A 48 V power converter in a robot's controller box gives off 90 W and needs forced air. Cool air enters through the floor on both sides of it. A fan must draw that air past the heat sinks and not its own exhaust. This part guides the air and carries the fan.

Origin: converter's centre, on the box floor.
- Converter 130 × 112 mm, up to 62 mm high. Four M4 posts end at 69 mm, at (±59, ±50).
- Floor inlets at y = ±60.5, from x = -54 to 54.
- Fan 60 × 60 × 25 mm, four screws on a 50 mm square, blowing up.
- Two 6 mm leads rise from terminals at (-57, ±18).
- The box's side walls are at y = ±72.8, and the free room ends at x = -74 and 70. Contactors hang 71 mm up, beyond x = 40.
- 3,000 a year.

The box already has side walls, so the hood needs only a top and two ends. That makes it one strip of 1 mm DC01 with two bends, zinc plated.

Its top rests on the four posts and ends at 70 mm, just under the contactors. It is 138 mm long, from x = -71 to 67, and 144.6 mm wide, so it spans converter and floor inlets and slips in with 0.5 mm to each side wall. The ends stop 0.5 mm above the floor. Those gaps add up to about 420 mm², so the fan will also draw back some of its own warm exhaust in place of cool air. That misses the brief. Soft, flame-retardant foam strip, 2 mm thick, must close the gaps: stuck outside along the hood's edges and 1 mm proud of them, it presses on walls and floor. The ends have 3 mm of free room for it. The top gets its strips once the hood is in, as it only just passes under the contactors. The real flow must be measured.

The fan stands over a 57 mm hole at x = -14, well behind the contactors. It screws into clinch nuts, because 1 mm sheet is too thin for a thread. Two 12 mm holes above the terminals take grommets for the leads.

CAD program (FreeCAD, mm):

```python
"""Air hood. The box's side walls close its two open sides but for narrow gaps, so that most of the fan's air passes the converter"""

import FreeCAD as App
import Part
from FreeCAD import Vector

CLEAR = {3: 3.4, 4: 4.5, 5: 5.5, 6: 6.6, 8: 9}
CLINCH_HOLE = {3: 4.2, 4: 5.4}


def both_sides(*spots):
    return [(x, side * y) for x, y in spots for side in (1, -1)]


BOX_HALF = 74
BOX_T = 1.2
CONVERTER_L = 130
CONVERTER_W = 112
CONVERTER_PLATE = 4
CONVERTER_SCREWS = both_sides((CONVERTER_L / 2 - 6, CONVERTER_W / 2 - 6), (6 - CONVERTER_L / 2, CONVERTER_W / 2 - 6))
CONVERTER_TERMINALS = both_sides((-57, 18))
HOOD_T, HOOD_REAR, HOOD_FRONT, HOOD_POST, HOOD_PLAY, GROMMET_HOLE = 1, -71, 67, 65, 0.5, 12
FAN_AT = (-14, 0)
FAN_BORE = 57
FAN_SCREWS = both_sides((25, 25), (-25, 25))
HOOD_Z = CONVERTER_PLATE + HOOD_POST + HOOD_T


def block(rear, front, half, bottom, top, radius):
    """A box whose front and rear top edges are rounded."""
    box = Part.makeBox(front - rear, 2 * half, top - bottom, Vector(rear, -half, bottom))
    edges = [e for e in box.Edges if abs(e.CenterOfMass.z - top) < 1e-3 and abs(e.CenterOfMass.y) < 1e-3]
    return box.makeFillet(radius, edges)


def holes(spots, d, low, high):
    """Cylinders that reach 1 mm past both levels."""
    return [Part.makeCylinder(d / 2, high - low + 2, Vector(x, y, low - 1)) for x, y in spots]


def moved(spots, centre):
    return [(centre[0] + x, centre[1] + y) for x, y in spots]


half, low = BOX_HALF - BOX_T - HOOD_PLAY, HOOD_Z - HOOD_T

# The inside runs out through the bottom and both open sides
outside = block(HOOD_REAR, HOOD_FRONT, half, HOOD_PLAY, HOOD_Z, 2 * HOOD_T)
inside = block(HOOD_REAR + HOOD_T, HOOD_FRONT - HOOD_T, half + 1, HOOD_PLAY - 1, low, HOOD_T)
hood = outside.cut(inside)

cutters = holes([FAN_AT], FAN_BORE, low, HOOD_Z)
cutters += holes(moved(FAN_SCREWS, FAN_AT), CLINCH_HOLE[4], low, HOOD_Z)
cutters += holes(CONVERTER_SCREWS, CLEAR[4], low, HOOD_Z)
cutters += holes(CONVERTER_TERMINALS, GROMMET_HOLE, low, HOOD_Z)
hood = hood.cut(cutters)

result = hood
Part.show(result)
```
